The user switches a small drone on and off through its belly. We need the button between finger and switch.

Datum: inner face of the belly's floor, z pointing into the body. The floor is 1.1 mm thick and has a round hole of 6.4 mm. The switch sits over the hole's centre: its plunger, 2.5 mm across, has its tip at z = 1.6 and moves 0.25 mm; the switch's body starts at z = 2.6. The aircraft stands with its belly 4 mm off the floor.

The button must not fall out, and it must not press the switch on its own. It goes in from inside before the circuit board. Finger force only, 0 to 40 °C, 100,000 a year.

One loose moulding does the job, since the switch brings its own spring. The button is 6.0 mm across, with 0.2 mm of play all round. A flange of 8.2 mm rests on the belly's floor and overlaps the hole by 0.9 mm a side, so the button can only leave inward, where the board stops it.

The stem ends at z = 1.3, 0.3 mm short of the plunger. Moulding and assembly errors can use up that gap before the switch is held down. A full press is then 0.3 + 0.25 = 0.55 mm. The face stands 0.2 mm out of the belly, enough to feel and far from the ground.

Injection moulded in ABS, the button is hollow round its 1.7 mm stem. This keeps the walls near 1 mm and spares the face the deep sink of a solid button. A shallow sink mark is still likely in its middle, for the stem is 1.8 mm thick at its root and the face only 1.1 mm. It does not affect the button's work, so we accept it; should it look bad, a cross of 0.6 mm ribs can take the stem's place.

The part in build123d (millimetres):

```python
"""Power button."""

from build123d import *

WALL = 1.1
THIN = 1.0
BELLY_Z = 4
BUTTON_D = 6
BUTTON_GAP = 0.3
SWITCH_H = 3.8
BOARD_Z = 10.5

stem = BOARD_Z - SWITCH_H - BUTTON_GAP - BELLY_Z - WALL
with BuildPart() as button:
    with BuildSketch(Plane.XZ):
        Polygon((0, -WALL - 0.2), (BUTTON_D / 2 - 0.4, -WALL - 0.2), (BUTTON_D / 2, -WALL + 0.2), (BUTTON_D / 2, 0), (BUTTON_D / 2 + 1.1, 0), (BUTTON_D / 2 + 1.1, THIN),
                (BUTTON_D / 2 - THIN, THIN), (BUTTON_D / 2 - THIN - 0.05, -0.2), (0.9, -0.2), (0.85, stem), (0, stem), align=None)
    revolve()

result = button.part
```
